A worm gearmotor is bolted inside the 3 mm side wall of a small crawler. Something must sit between gearbox and wall, because the motor is wider than the gearbox.

- The gearbox face is 78 mm square, with a pilot of 55 mm that stands out 2.5 mm and four M6 threads on a 65 mm circle.
- The motor's axis is 28 mm behind that face and its flange reaches 32 mm from the axis. It must not touch the wall.
- From the other side, a seal holder's spigot, also 55 mm, comes through the wall and enters 2 mm. It must be concentric with the gearbox.
- Output torque is 10.3 N·m, with peaks of 20 N·m.
- The screws pass through and carry their own seals.
- 400 a year.

The motor's flange stands 32 − 28 = 4 mm proud of the gearbox face, so the spacer must be thicker than that. At 6 mm it leaves 2 mm between motor and wall. The two pilots need 2.5 + 2 = 4.5 mm of depth, so they do not meet.

I turn the ring from 6061 bar. One bore of 55.04 mm takes both pilots, which lines up seal and gearbox without a second setting. The outside is 78 mm, like the gearbox face, and leaves 3.3 mm of metal outside the screw holes.

The holes for the M6 screws are 6.4 mm. At the 20 N·m peak each screw position carries 20 / 0.0325 / 4 = 154 N, which the clamped joint takes by friction.

CAD program (CadQuery, mm):

```python
"""Gearbox ring. The gearbox's pilot enters it from one side, the seal holder's spigot from the other."""

import cadquery as cq
from math import cos, radians, sin

SEALED = {3: 3.2, 4: 4.3, 5: 5.3, 6: 6.4}  # close holes under sealing screws and nuts
LEAD_IN = 0.5
GEARBOX_PILOT = 55
GEARBOX_CIRCLE = 65
GEARBOX_RING, GEARBOX_RING_D = 6, 78  # it keeps the motor off the wall
GEARBOX_SCREWS = [(GEARBOX_CIRCLE / 2 * cos(radians(a)), GEARBOX_CIRCLE / 2 * sin(radians(a))) for a in range(45, 360, 90)]

ring = (
    cq.Workplane("XY")
    .circle(GEARBOX_RING_D / 2)
    .circle((GEARBOX_PILOT + 0.04) / 2)
    .extrude(GEARBOX_RING)
    .edges("%CIRCLE")
    .chamfer(LEAD_IN)
    .faces(">Z")
    .workplane(origin=(0, 0, GEARBOX_RING))
    .pushPoints(GEARBOX_SCREWS)
    .hole(SEALED[6])
)

result = ring
```
